Users raise the spindle of a dial indicator by a finger grip on its top end; please design that grip. It rides on a knurled brass stop, 6.5 mm in diameter and 6 mm long, screwed to the spindle.

Datum is the stop's inner face with the spindle at rest, outward positive. A fixed ribbed sleeve, 10.6 mm across with 20 grooves, ends at 0.3 mm. The grip should continue its line but must not touch it, because a rubber ring under the stop does the landing. The lift takes about 1.5 N, many times a day, with oily fingers. The grip rises 13 mm with the spindle. Yearly need: 50,000.

A pull of 1.5 N is small, so a press fit in ABS is enough and no screw or glue is needed. The bore is 6.44 mm, 0.06 mm under the stop, and grips its knurl over about 4 mm. A slightly tapered 1 mm lead starts it straight.

The cap begins 0.3 mm beyond the sleeve, so the rubber always lands first. It is 10.2 mm long, with the sleeve's 10.6 mm diameter and 20 grooves over the first 8.5 mm. The grooves run along the pull of the mould. The end is 9.7 mm across with a rounded edge. At 10 mm it would catch in the mould: the draft deepens the grooves until their roots are only about 9.86 mm across at 8.5 mm, so the end would overhang each groove by up to 0.07 mm. At 9.7 mm it stays 0.08 mm inside the roots, and leaves 0.85 mm of wall round the ring pocket.

Solid, the outer end would be a thick lump that sinks as it cools. It is therefore cored from outside by a 3 mm deep ring pocket, crossed by 1 mm spokes, and from inside by a small tapered hole up the hub. That leaves walls of 0.85 to 1.2 mm there and a 1.8 mm floor over the stop.

CAD program (FreeCAD, mm):

```python
"""Lifting cap. From its inner end at z = 0, 0.6 mm outward of the stop's inner face, to the cored end.

GUIDE_END and CAP_X are measured from the middle of the gauge.
"""

import math

import FreeCAD as App
import Part
from FreeCAD import Vector

FINE_DRAFT = 0.6
GUIDE_END = 43
BUFFER_T = 1
STOP_D, STOP_L = 6.5, 6
GRIP_D, GRIP_RIBS, GRIP_GROOVE = 10.6, 20, 0.4
CAP_SEAT = 4.4
GRIP_PRESS = 0.06
CAP_X, CAP_L, CAP_RIB_L, CAP_END_D = 44.6, 10.2, 8.5, 9.7  # the end stays inside the grooves' roots, to leave the mould
CAP_HUB_D, CAP_RING_D, CAP_SPOKE = 4, 8, 1
CAP_POCKET = 3
SPINDLE_END = GUIDE_END + BUFFER_T

O, Z = Vector(0, 0, 0), Vector(0, 0, 1)


def grip():
    draft = CAP_RIB_L * math.tan(math.radians(FINE_DRAFT))

    # one groove, its root on the z axis: two drafted walls and the round that grows between them
    wall = Part.Face(
        Part.makePolygon(
            [
                O,
                Vector(-draft, 0, CAP_RIB_L),
                Vector(GRIP_GROOVE, 0, CAP_RIB_L),
                Vector(GRIP_GROOVE, 0, 0),
                O,
            ]
        )
    ).extrude(Vector(0, GRIP_GROOVE, 0))
    root = Part.makeCone(0, draft, CAP_RIB_L, O, Z, 90).rotated(O, Z, 180)
    groove = wall.multiFuse([wall.mirror(O, Vector(1, -1, 0)), root])
    groove = groove.rotated(O, Z, -45).translated(
        Vector(GRIP_D / 2 - GRIP_GROOVE / math.sqrt(2), 0, 0)
    )

    first = 180 / GRIP_RIBS
    grooves = [
        groove.rotated(O, Z, first + i * 360 / GRIP_RIBS) for i in range(GRIP_RIBS)
    ]
    # turned so that the seam falls in a groove
    body = Part.makeCone(GRIP_D / 2, GRIP_D / 2 - draft, CAP_RIB_L).rotated(O, Z, first)
    return body.cut(grooves)


depth = SPINDLE_END + STOP_L - CAP_X

end = Part.makeCylinder(CAP_END_D / 2, CAP_L - CAP_RIB_L, Vector(0, 0, CAP_RIB_L))
end = end.makeFillet(0.6, [e for e in end.Edges if e.BoundBox.ZMin > CAP_L - 0.01])
cap = grip().fuse(end)

floor = CAP_L - CAP_POCKET
pockets = Part.makeCylinder(CAP_RING_D / 2, CAP_POCKET, Vector(0, 0, floor))
hub = Part.makeCylinder(CAP_HUB_D / 2, CAP_POCKET, Vector(0, 0, floor))
spoke = Part.makeBox(
    CAP_END_D, CAP_SPOKE, CAP_POCKET, Vector(-CAP_END_D / 2, -CAP_SPOKE / 2, floor)
)
pockets = pockets.cut([hub, spoke, spoke.rotated(O, Z, 90)]).rotated(O, Z, -15)
bore = Part.makeCylinder((STOP_D - GRIP_PRESS) / 2, depth)

cap = (
    cap.cut(pockets)
    .cut(bore)
    .cut(Part.makeCone(STOP_D / 2 + 0.1, STOP_D / 2 + 0.03, depth - CAP_SEAT))
    .cut(Part.makeCone(1.1, 0.9, CAP_L - 1.4))  # cores the hub
)

result = cap.removeSplitter()
Part.show(result)
```
